A bag filter with a header 594 mm wide and 22 mm high slides into a mist collector on two runners, and needs an end stop that also ties the runners together. Taking the header's rear face as datum, each runner has an ear reaching 35 mm back, with an M5 thread 22 mm back; the threads are 638 mm apart, the ears' tops lie 1 mm above the header and 29 mm above a steel deck, and the runners' upright sides are 600 mm apart. The whole cradle rides on springs, from 1 mm below this position to 6.5 mm above, in oily air. A person may push the bag home with 200 N, and a soaked 200 N bag bears on the runners 28 mm inside their springs and tries to roll them inward; build 240 a year.

Each runner carries 100 N at 28 mm from its springs, so 2.8 N m tries to tip it over. A flat plate bolted across both ears holds them level, and a face folded down from it stops the bag. One bend in 3 mm mild steel does both. It is laser cut, folded and zinc plated.

The plate is 662 mm long and reaches 35 mm back, with 5.5 mm holes over the M5 threads. The face is only 550 mm long, so it drops between the runners' upright sides. It reaches 18 mm below the ears' tops, which puts 17 mm of it against the 22 mm header and leaves 10 mm above the deck when the cradle is lowest.

A 200 N push at mid-span gives 200 x 638 / 4 = 32 N m. The plate alone, 35 mm deep in that direction, takes it at about 52 MPa.

CAD program (build123d, mm):

```python
"""Bag stop. Bolted across the tracks' rear ears, it keeps them upright; its face is x = 0."""

from build123d import *

CORNER_R = 3
FILTER = 594
FILTER_WINDOW = 550
FILTER_PLAY = 3
TRACK_T = 3
TRACK_Y = FILTER / 2 + FILTER_PLAY
TRACK_EAR_OUT = 31
BAG_STOP_W, BAG_STOP_H, BAG_STOP_BOLT = 35, 21, 22
GUIDE_Y = 319
CLEAR = {3: 3.4, 4: 4.5, 5: 5.5, 6: 6.6, 8: 9, 10: 11}
SIDES = (-1, 1)
CUT = Mode.SUBTRACT


def outline(plane, corners):
    """A face through corners (u, v) or (u, v, radius)."""
    with BuildSketch(plane) as sketch:
        Polygon(*[c[:2] for c in corners], align=None)
        for u, v, radius in (c for c in corners if len(c) == 3):
            fillet(sketch.vertices().sort_by_distance((u, v, 0))[0], radius)
    return sketch.sketch


def folded(plane, line, t):
    """The section of a sheet that lies left of a line. Inside radii are one thickness, or a corner's third number."""
    points = [Vector(p[0], p[1]) for p in line]
    ways = [(b - a).normalized() for a, b in zip(points, points[1:])]
    near, far = [], []
    for given, p, a, b in zip(line, points, [ways[0], *ways], [*ways, ways[-1]]):
        q = p + Vector(-a.Y - b.Y, a.X + b.X) * (t / (1 + a.dot(b)))
        turn, r = a.cross(b).Z, given[2] if len(given) == 3 else t
        radii = ((), ()) if abs(turn) < 1e-9 else ((r + t,), (r,)) if turn > 0 else ((r,), (r + t,))
        near.append((p.X, p.Y, *radii[0]))
        far.append((q.X, q.Y, *radii[1]))
    return outline(plane, near + far[::-1])


def circles(plane, places, d):
    with BuildSketch(plane) as sketch:
        with Locations(*places):
            Circle(d / 2)
    return sketch.sketch


def rectangles(plane, places, w, h, r=0):
    with BuildSketch(plane) as sketch:
        with Locations(*places):
            RectangleRounded(w, h, r) if r else Rectangle(w, h)
    return sketch.sketch


def drill(plane, places, d, reach=10):
    """Round holes through all that lies within reach of the plane."""
    extrude(circles(plane, places, d), reach, both=True, mode=CUT)


with BuildPart() as piece:
    extrude(folded(Plane.XZ, [(TRACK_T, TRACK_T - BAG_STOP_H), (TRACK_T, 0), (BAG_STOP_W, 0)], TRACK_T), FILTER_WINDOW / 2, both=True)
    extrude(rectangles(Plane.XY, [(TRACK_T + BAG_STOP_W / 2, 0)], BAG_STOP_W - 2 * TRACK_T, 2 * (TRACK_Y + TRACK_EAR_OUT), CORNER_R), TRACK_T)
    drill(Plane.XY, [(BAG_STOP_BOLT, s * GUIDE_Y) for s in SIDES], CLEAR[5])

result = piece.part
```
